In a foam-bodied drone a small servo drives the right elevon through a horn on its shaft. This part holds the servo in the foam and steadies the horn.

- Datum: where the hinge axis leaves the body. Distances run inward along the axis, which is also the shaft's.
- The servo body is 23 x 12 mm, its middle 5.5 mm ahead of the axis. Its lugs seat 21.5 mm in, with screw holes 28 mm apart, for 2.2 mm tapping screws 6.5 mm long.
- The horn's hub, 6.8 mm across, runs from 12.5 mm in to past the datum.
- The end rib has a slot 10.1 mm high on the axis, which can carry load up and down.
- At the servo's peak, 27 N acts up or down on the horn, 18 mm outside the datum.
- The servo drops in from above and is screwed from outside.
- The foam beneath is soft and gives no precise seat.
- 1,000 a year.

With the load 18 mm outside, the servo's own bearing would have to hold the whole overhang. A bush in the rib's slot takes most of that bending, so cradle and bush should be one piece, to stay in line in soft foam. I choose PA6-GF30, injection moulded, for stiffness.

The bush is 6 mm long and ends at the datum. Its outside, 10 to 10.1 mm, fits the rib's slot, which passes the load on. The bore is 7 mm, so the hub has 0.2 mm of play; some side load will still reach the shaft, and a run at full torque must show how much. A 0.3 mm chamfer leads the hub in.

Two bosses, 7 mm deep for the 6.5 mm screws, stand 28 mm apart behind the lugs, each on a 1.6 mm rib. A floor 1.5 mm thick and 33 mm wide passes 0.1 mm under the servo, gives the bond its area, and tapers toward the bush as an arm. Above it the cradle is open, so the servo drops in.

The part in CadQuery (millimetres):

```python
"""Right servo cradle. X points outward along the hinge axis, Y ahead and Z up.
The origin is at the lugs' seat, in the middle of the servo; the brief's datum is at (21.5, -5.5, 0)."""

import cadquery as cq

DRAFT = 1
SERVO_CASE = (22, 23, 12)
SERVO_OFFSET = 5.5
SERVO_LUG = -21.5
SERVO_PITCH = 28
CRADLE_FLOOR, CRADLE_LENGTH = 1.5, 12
BUSH_BORE, BUSH_D, BUSH_L, BUSH_FOOT = 7, 10, 6, 2
LEAD_IN = 0.3


def across(x, station, z, way=1):
    """A sketch plane square to the hinge axis."""
    return cq.Plane(origin=(x, -station, z), xDir=(0, 1, 0), normal=(way, 0, 0))


def make_right_servo_cradle():
    """The servo's lugs are screwed to its two bosses. Its bush reaches into the end rib's slot and bears the horn, which spares the servo's shaft most of the bending"""
    floor, foot = -SERVO_CASE[2] / 2 - 0.1, -SERVO_LUG - BUSH_L
    middle = floor - CRADLE_FLOOR / 2
    cradle = (
        cq.Workplane(across(0, 0, middle, -1))
        .rect(SERVO_PITCH + 5, CRADLE_FLOOR)
        .extrude(CRADLE_LENGTH, taper=0.6)
    )
    for y in (-SERVO_PITCH / 2, SERVO_PITCH / 2):
        rib = (
            cq.Workplane(across(0, -y, (floor - 0.5) / 2, -1))
            .rect(1.6, 0.5 - floor)
            .extrude(7, taper=DRAFT)
        )
        boss = cq.Solid.makeCone(2.35, 2.2, 7, cq.Vector(0, y, 0), cq.Vector(-1, 0, 0))
        bore = cq.Workplane(across(0, -y, 0, -1)).circle(0.88).extrude(7)
        cradle = cradle.union(rib).union(cq.Workplane(obj=boss)).cut(bore)

    arm = (
        cq.Workplane(across(0, 0, middle))
        .rect(SERVO_PITCH + 5, CRADLE_FLOOR)
        .workplane(offset=foot + BUSH_FOOT)
        .center(-SERVO_OFFSET, 0)
        .rect(BUSH_BORE + 1, CRADLE_FLOOR - 0.35)
        .loft(ruled=True)
    )
    post = cq.Workplane("XY", origin=(foot, -SERVO_OFFSET, middle)).box(
        BUSH_FOOT, BUSH_BORE, -floor, centered=(False, True, False)
    )
    bush = cq.Solid.makeCone(
        BUSH_D / 2 + 0.06,
        BUSH_D / 2,
        BUSH_L,
        cq.Vector(foot, -SERVO_OFFSET, 0),
        cq.Vector(1, 0, 0),
    )
    bore = cq.Workplane(across(foot, SERVO_OFFSET, 0)).circle(BUSH_BORE / 2).extrude(BUSH_L)
    cradle = cradle.union(arm).union(post).union(cq.Workplane(obj=bush)).cut(bore)

    return cradle.faces(">X").edges(cq.selectors.RadiusNthSelector(0)).chamfer(LEAD_IN)


result = make_right_servo_cradle()
```
